Battery switchgear in a cart's leg sits on one removable panel, wired on the bench and put in through a door. Datum: panel centre; x right, y up.

- Door opening: 440 × 265 mm.
- Four M6 bosses, 15 mm high, on the wall behind, at (±180, ±110).
- Six devices, each with two M4 × 10 screws 72 mm apart along x and a 5 mm foot: minus bar (−120, 57.5), main fuse (−20, 57.5), contactors (100, 57.5) and (−20, −57.5), precharge module (100, −22.5), branch fuses (−120, −57.5).
- The devices weigh about 1.4 kg together; stiff 10 mm cables pull on their studs.
- Dry, closed compartment; 20 a year.

The panel must hold M4 threads, since nobody can reach a nut behind it once it hangs on the wall. In 4 mm sheet a thread has more than five turns. The screws pass the 5 mm feet and stand out 1 mm behind, well inside the 15 mm gap.

Weight is no issue at 1.4 kg. The cables' pull is, and 4 mm steel stays flat between bosses 360 mm apart.

The outline is 390 × 250 mm: 15 mm of edge round the boss holes, and small enough to go straight in through the door. Corners are rounded to 5 mm so they don't catch on cables. The boss holes are 6.6 mm for M6.

I choose galvanised sheet, laser-cut and tapped. In a dry compartment it needs no paint, so nothing has to be masked and the threads stay clean.

The part in build123d (millimetres):

```python
"""Power plate."""

from build123d import *

WALL = 6
DOOR_Y = 360
DOOR_Z = 452.5
PLATE_T = 4
PLATE_EDGE = 15
POWER_SIZE = (390, 250)
MINUS_AT, FUSE_AT, CONTACTOR_AT, PRECHARGE_AT, BRANCH_AT = (-480, 510), (-380, 510), [(-260, 510), (-380, 395)], (-260, 430), (-480, 395)
POWER_PITCH = 72
CLEAR = {3: 3.4, 4: 4.5, 5: 5.5, 6: 6.6, 8: 9, 10: 11, 12: 13.5, 20: 22}


def rim(size, edge, columns, rows):
    """Screws evenly spaced round the rim of a cover."""
    w, h = size[0] - 2 * edge, size[1] - 2 * edge
    return [(w * (i / (columns - 1) - 0.5), h * (j / (rows - 1) - 0.5)) for i in range(columns) for j in range(rows) if i in (0, columns - 1) or j in (0, rows - 1)]


def spots(places, points, z=0):
    """The points of a pattern, at each of some places."""
    return [place * Pos(x, y, z) for place in places for x, y in points]


POWER_SCREWS = [(-POWER_PITCH / 2, 0), (POWER_PITCH / 2, 0)]
POWER_PARTS = [MINUS_AT, FUSE_AT, *CONTACTOR_AT, PRECHARGE_AT, BRANCH_AT]
POWER_FIXINGS = rim(POWER_SIZE, PLATE_EDGE, 2, 2)


def through(places, diameter, depth=WALL + 1):
    with Locations(*places):
        Hole(diameter / 2, depth)


def mounting_plate(size, fixings):
    with BuildPart() as plate:
        with BuildSketch():
            RectangleRounded(*size, 5)
        extrude(amount=-PLATE_T)
        through(fixings, CLEAR[6])
    return plate.part


with BuildPart() as plate:
    add(mounting_plate(POWER_SIZE, POWER_FIXINGS))
    through(spots([Pos(y + DOOR_Y, z - DOOR_Z) for y, z in POWER_PARTS], POWER_SCREWS), 4)

result = plate.part
```
